Electricians open the control box of each valve to wire it, often with wet gloves. They need a cover that comes off by hand and is tight to IP67 when on.

Heights are from the seam with the base, which is 134 mm across there. The base's rim goes up inside you: 128.6 mm across, 14 high, with a 126 x 2 O-ring at 4.5, in a groove whose floor is 126.3 mm across. It has four bayonet slots at 0, 90, 180 and 270°, for lugs at height 8 and a turn of 12°. A tooth on the seam, 2.5 high, spans 160 to 222° and should stop the turn. A relief valve limits the pressure inside to 0.1 bar.

A circuit board stands inside, up to height 83, from 12 to 54 mm off the axis at about 45°. It must not rise. Five LEDs on its outer edge, at heights 24 to 76, shine out through a clear pane of 26 x 66 x 1.2 mm with a 4 mm light pipe for each. Solenoids reach 56 mm from the axis, up to height 46.

Volume: 1,800 a year.

A cover that opens by hand and still seals calls for a bayonet over an O-ring. I mould it in glass-filled polyamide, with 2.5 mm of wall above the base's rim. It is 95 mm high, tapers from 134 to 124 mm, and ends in a low dome that sheds water.

The mouth leaves the 2 mm O-ring about 1.64 mm, which squeezes it by 18%. A lead-in at the edge lets it slip over the ring. The notch for the tooth is 2.7 mm high and cuts this lead-in away over 74.5°, where a square edge would catch the outer 0.34 mm of the ring and could cut it. So the notch's upper inner edge has a lead-in of its own, 0.5 mm wide and 1 mm high, which is 27° to the axis; it ends at height 3.7, just below where the ring bears.

Four lugs reach 0.7 mm into the base's slots. At 0.1 bar the cap is pushed up with π/4 × 130² × 0.01 = 133 N, on some 31 mm² of lugs: 4 N/mm². They are moulded as ribs and undercut on the mill, which saves slides in the core. A notch in the edge meets the tooth after 12°.

For wet gloves there are three fields of 22 flutes, 0.7 mm deep. At 45° lies a flat panel, 34 mm wide, with a seat for the pane and five holes for its light pipes. Under the dome a ring rib ends 0.5 mm above the board and keeps it down.

The part in CadQuery (millimetres):

```python
"""Cap."""

from math import cos, radians, sin, tan
import cadquery as cq

RUN = 0.2
MOULDED = 0.8
EDGE, LEAD = 0.5, 1.5  # broken edge, lead-in
DRAFT = 1  # degrees, on mouldings
CROSS = (0, 90, 180, 270)
WALL = 3
TOP_D = 134
CAP_TOP_D = 124
TOP_FOOT_Z, CAP_Z, CAP_EDGE_Z, HEIGHT = 759, 807, 893, 902
TOP_FLOOR_Z = TOP_FOOT_Z + WALL
CAP_WALL, TOP_RIM_D, TOP_RIM_Z, TOP_BORE = 2.5, 128.6, 821, 123.4
BAYONET_Z, BAYONET_H, BAYONET_DEPTH, BAYONET_ARC, TWIST = 815, 3, 0.7, 10, 12
TOOTH_ANGLE, TOOTH_ARC, TOOTH_H = 160, 62, 2.5  # the step in the seam that the cap turns up to
FLUTE_FIELDS, FLUTES, FLUTE_STEP = (135, 225, 315), 22, 3
FLUTE_W, FLUTE_H, FLUTE_DEPTH, FLUTE_RUN, FLUTE_RISE = 1.6, 15, 0.7, 10, 2.7  # each runs on over the edge, and up the dome
PANEL_ANGLE = 45
PANEL_W = 34
PANEL_R = 67.1
PANEL_TOP_R = 63
PANEL_TOP_Z = 896.5
LEDS, LED_Z, LED_PITCH, LED_D, LED_GAP = 5, 831, 13, 4, 1.5
PANEL_LEAN = (PANEL_R - PANEL_TOP_R) / (PANEL_TOP_Z - CAP_Z)
PANE_W = 26
PANE_H = 66
PANE_T = 1.2
PANE_DRAFT = 4
BOARD_R = 12
BOARD_W = 42
BOARD_H = 128


def outline(points, datum=0):
    """A half section through (radius, height), with the height datum at its origin."""
    return cq.Workplane("XZ").polyline([(r, z - datum) for r, z in points]).close()


def band(bore, outside, z, height):
    """The half section of a plain ring or groove."""
    return outline([(bore / 2, z), (outside / 2, z), (outside / 2, z + height), (bore / 2, z + height)])


def boss(d, length, draft=DRAFT):
    """A moulded boss that is d across at z = 0 and grows from there down."""
    foot_r = d / 2 + length * tan(radians(draft))
    return cq.Workplane(obj=cq.Solid.makeCone(foot_r, d / 2, length, pnt=cq.Vector(0, 0, -length)))


def cored_hole(d, depth, draft=DRAFT / 2):
    return boss(d, depth, -draft)


def polar(r, angle, z=0):
    return cq.Vector(r * cos(radians(angle)), r * sin(radians(angle)), z)


def leaning(r, z, lean):
    """A plane on the panel's side, whose top leans toward the axis by so much a mm."""
    return cq.Plane(origin=polar(r, PANEL_ANGLE, z), xDir=polar(1, PANEL_ANGLE + 90), normal=polar(1, PANEL_ANGLE, lean))


def panel_r(z):
    return PANEL_R - PANEL_LEAN * (z - CAP_Z)


def panel_plane(datum):
    """The face of the cap's LED panel, at the middle LED."""
    z = LED_Z + LED_PITCH * (LEDS - 1) / 2
    return leaning(panel_r(z), z - datum, PANEL_LEAN)


def sector(bore, outside, z, height, start, arc):
    """A length of a plain ring, from the angle start onward."""
    ring = band(bore, outside, z, height).revolve(arc, (0, 0, 0), (0, 1, 0))
    return ring.rotate((0, 0, 0), (0, 0, 1), start)


def domed(foot_r, edge_r, edge_z, top_z, corner):
    """A cone with a domed top."""
    crown, shoulder = cq.Vector(edge_r / 10, 0, top_z), cq.Vector(edge_r, 0, edge_z)
    sides = cq.Wire.makePolygon([crown, cq.Vector(0, 0, top_z), cq.Vector(0, 0, 0), cq.Vector(foot_r, 0, 0), shoulder])
    dome = cq.Edge.makeTangentArc(crown, cq.Vector(1, 0, 0), shoulder)
    profile = cq.Wire.assembleEdges([*sides.Edges(), dome])
    rounded = profile.fillet2D(corner, [v for v in profile.Vertices() if (v.Center() - shoulder).Length < 0.001])
    return cq.Workplane("XZ").add(rounded).toPending().revolve(360, (0, 0, 0), (0, 1, 0))


def window(play):
    """A pane, from z = 0 down, with a light pipe that reaches to each LED on the board's edge; with play, its seat."""
    pane = (
        cq.Workplane("XY")
        .placeSketch(cq.Sketch().rect(PANE_W + play, PANE_H + play).vertices().fillet(2))
        .extrude(-PANE_T, taper=PANE_DRAFT)
    )
    for k in range(LEDS):
        pipe = cored_hole(LED_D + play, panel_r(LED_Z + k * LED_PITCH) - BOARD_R - BOARD_W - LED_GAP, PANE_DRAFT)
        pane = pane.union(pipe.translate((0, (k - (LEDS - 1) / 2) * LED_PITCH, 0)))
    return pane


def bayonet_lugs(height):
    return [sector(TOP_RIM_D - 2 * BAYONET_DEPTH, TOP_RIM_D + 2, BAYONET_Z - CAP_Z, height, a - BAYONET_ARC / 2, BAYONET_ARC) for a in CROSS]


def tooth_notch():
    """The room for the tooth, with a lead-in for the O-ring at its upper inner edge."""
    mouth, outside, roof = (TOP_RIM_D + MOULDED) / 2, (TOP_D + 1) / 2, TOOTH_H + RUN
    section = outline([
        (TOP_BORE / 2, 0), (outside, 0), (outside, roof), (mouth + 0.6, roof),
        (mouth, roof + 1.2), (TOP_BORE / 2, roof + 1.2)])  # the slope meets the mouth's wall 1 mm above the roof
    notch = section.revolve(TOOTH_ARC + TWIST + EDGE, (0, 0, 0), (0, 1, 0))
    return notch.rotate((0, 0, 0), (0, 0, 1), TOOTH_ANGLE - TWIST - EDGE)


def flute():
    rim, lean, foot = CAP_TOP_D / 2, (TOP_D - CAP_TOP_D) / 2 / (CAP_EDGE_Z - CAP_Z), CAP_EDGE_Z - FLUTE_H
    section = outline([
        (rim + lean * FLUTE_H - FLUTE_DEPTH, foot), (TOP_D / 2, foot), (TOP_D / 2, HEIGHT), (rim - FLUTE_RUN - 1, HEIGHT),
        (rim - FLUTE_RUN, CAP_EDGE_Z + FLUTE_RISE), (rim - FLUTE_DEPTH, CAP_EDGE_Z - FLUTE_DEPTH)], CAP_Z)
    return (
        cq.Workplane("XY", origin=(0, 0, foot - CAP_Z))
        .rect(2 * TOP_D, FLUTE_W)
        .extrude(HEIGHT - foot, taper=-DRAFT)
        .intersect(section.extrude(FLUTE_W, both=True))
    )


datum, edge, top, mouth = CAP_Z, CAP_EDGE_Z - CAP_Z, HEIGHT - CAP_Z, (TOP_RIM_D + MOULDED) / 2
groove, board_top, keeper = flute().val(), TOP_FLOOR_Z + BOARD_H + EDGE, BOARD_R + BOARD_W / 2
panel = (
    outline([(PANEL_W, datum), (PANEL_R, datum), (PANEL_TOP_R, PANEL_TOP_Z), (PANEL_W, PANEL_TOP_Z - 1)], datum)
    .extrude(PANEL_W, both=True)
    .edges(">Z")
    .fillet(3)
    .intersect(cq.Workplane("XY").rect(2 * TOP_D, PANEL_W).extrude(top, taper=DRAFT))
    .rotate((0, 0, 0), (0, 0, 1), PANEL_ANGLE)
)
part = panel.union(domed(TOP_D / 2, CAP_TOP_D / 2, edge, top, 2))
part = part.cut(cq.Compound.makeCompound([
    groove.moved(cq.Location((0, 0, 0), (0, 0, 1), a + (k - (FLUTES - 1) / 2) * FLUTE_STEP))
    for a in FLUTE_FIELDS for k in range(FLUTES)]))
part = part.cut(domed(TOP_D / 2 - CAP_WALL, CAP_TOP_D / 2 - CAP_WALL, edge - CAP_WALL, top - CAP_WALL, 1))
part = part.cut(outline([
    (0, datum), (mouth + 0.6, datum), (mouth + 0.12, datum + LEAD), (mouth, TOP_RIM_Z + EDGE), (0, TOP_RIM_Z + EDGE)], datum)
    .revolve(360, (0, 0, 0), (0, 1, 0)))
part = part.cut(tooth_notch())
for lug in bayonet_lugs(BAYONET_H):
    part = part.union(lug)
part = part.union(outline([  # a ring rib keeps the board down
    (keeper - 0.6, board_top), (keeper + 0.6, board_top), (keeper + 0.8, HEIGHT - 4), (keeper - 0.8, HEIGHT - 4)], datum)
    .revolve(360, (0, 0, 0), (0, 1, 0)))
part = part.cut(cq.Workplane(obj=window(RUN).val().moved(cq.Location(panel_plane(datum)))))

result = part
```
